A servo hangs in its frame on four soft rubber grommets. If a mounting screw crushes the rubber, the cushioning is lost, so each grommet needs a liner that stops the screw.

- Grommet: 4.0 mm high, 6.5 mm across, bore 2.7 mm. The liner must stay in it when the servo is handled.
- Screw: 2.0 mm shank, washer 4.6 mm across.
- The rubber should be squeezed lightly, by 0.1 to 0.3 mm.
- One end must spread the load on the rubber and not cut it.
- Side load up to 43 N each; dry use.
- 2,000,000 a year, at very low cost.

Two million a year points to a press tool: the liner is blanked and drawn from C260, a brass that draws deeply without tearing.

It is a flanged tube. The screw tightens until the tube's end bears hard, so the tube's length sets the squeeze. At 4.2 mm overall with a 0.4 mm flange, 3.8 mm remains for a 4.0 mm grommet, which presses the rubber by 0.2 mm and no more.

The tube is 2.9 mm outside, 0.2 mm over the grommet's bore, so the rubber holds it. A wall of 0.4 mm leaves 2.1 mm inside for the 2.0 mm screw.

The flange is 4.8 mm across, slightly wider than the washer. It joins the tube in a 0.4 mm radius on the rubber's side, which suits the drawing and leaves no edge there to cut the grommet. The flange's rim is drawn square, though, and it too presses on the rubber. The drawing must therefore call for the blanking burr on the face away from the tube, so that the rim's smooth, rolled edge meets the grommet.

CAD program (CadQuery, mm):

```python
"""Eyelet. Its flange lies on z = 0 and its tube points to -z."""

import cadquery as cq

EYELET_D, EYELET_L, EYELET_FLANGE_D, EYELET_T, EYELET_BEND = 2.9, 4.2, 4.8, 0.4, 0.4

inner, outer = EYELET_D / 2 - EYELET_T, EYELET_D / 2
eyelet = (
    cq.Workplane("XZ")
    .moveTo(inner, -EYELET_L)
    .lineTo(outer, -EYELET_L)
    .lineTo(outer, -EYELET_T - EYELET_BEND)
    .tangentArcPoint((EYELET_BEND, EYELET_BEND), relative=True)
    .lineTo(EYELET_FLANGE_D / 2, -EYELET_T)
    .lineTo(EYELET_FLANGE_D / 2, 0)
    .lineTo(outer + EYELET_BEND, 0)
    .tangentArcPoint((-EYELET_BEND - EYELET_T, -EYELET_BEND - EYELET_T), relative=True)
    .close()
    .revolve(360, (0, 0, 0), (0, 1, 0))
)

result = eyelet
```
